Two bundles of twisted, PTFE-covered motor leads, one 2.8 mm and the other 3.2 mm across, leave the motor of a vacuum pump through drilled 7 mm ducts, and each needs a liner that grips it and keeps it off the metal edges. Starting at the motor side, each duct crosses a 3 mm plate, runs on into the casing and begins to break into the side of a lead room 6.6 mm from the plate's motor face; the winding lies 1.5 mm in front of that face. The liner goes in from the motor side and works in foreline vacuum near a winding at up to 70 °C, with oil close by. One design should serve both ducts: 3,000 a year.

A soft sleeve can grip two different bundles, so one moulding does both jobs. FKM stands the oil and the 70 °C, and gives off little gas in vacuum.

- **Grip:** the outside is 7.2 mm for a 7 mm duct. Rubber keeps its volume, so if it cannot lengthen, the 2.8 mm bore closes toward √(2.8² − 7.2² + 7²) = 2.2 mm. It therefore holds even the thinner bundle, and stretches over the 3.2 mm one.
- **Length:** 10 mm lines the plate and reaches 3.4 mm past the point where the duct first opens into the lead room. The thinner bundle is held about 2.1 mm away from the drilled edge.
- **Rim:** 8.5 mm across and 1 mm thick, it stops the sleeve from being pulled through. With 1.5 mm in front of the plate, the winding keeps it from backing out.
- **Ends:** a 0.8 mm chamfer leads the sleeve into the duct, and the bore is chamfered at both ends so that no sharp lip bears on the leads.

CAD program (OpenSCAD, mm):

```openscad
// Lead grommet. Lines baffle and duct, grips a bundle of leads and holds it off the duct's edge; drawn unsqueezed.

$fn = 96;

EDGE = 0.5; // usual chamfer
SEAL_LEAD = 0.8;
DUCT_D = 7;
GROMMET_D = DUCT_D + 0.2;
GROMMET_BORE = 2.8;
GROMMET_L = 10;
GROMMET_RIM_D = 8.5;
GROMMET_RIM = 1; // the rim is shut in between baffle and winding

outside = [
    [GROMMET_RIM_D / 2, -GROMMET_RIM],
    [GROMMET_RIM_D / 2, 0],
    [GROMMET_D / 2, 0],
    [GROMMET_D / 2, GROMMET_L - SEAL_LEAD],
    [GROMMET_D / 2 - SEAL_LEAD, GROMMET_L]
];
inside = [
    [GROMMET_BORE / 2 + EDGE, GROMMET_L],
    [GROMMET_BORE / 2, GROMMET_L - EDGE],
    [GROMMET_BORE / 2, -GROMMET_RIM + EDGE],
    [GROMMET_BORE / 2 + EDGE, -GROMMET_RIM]
];

rotate_extrude()
    polygon(concat(outside, inside));
```
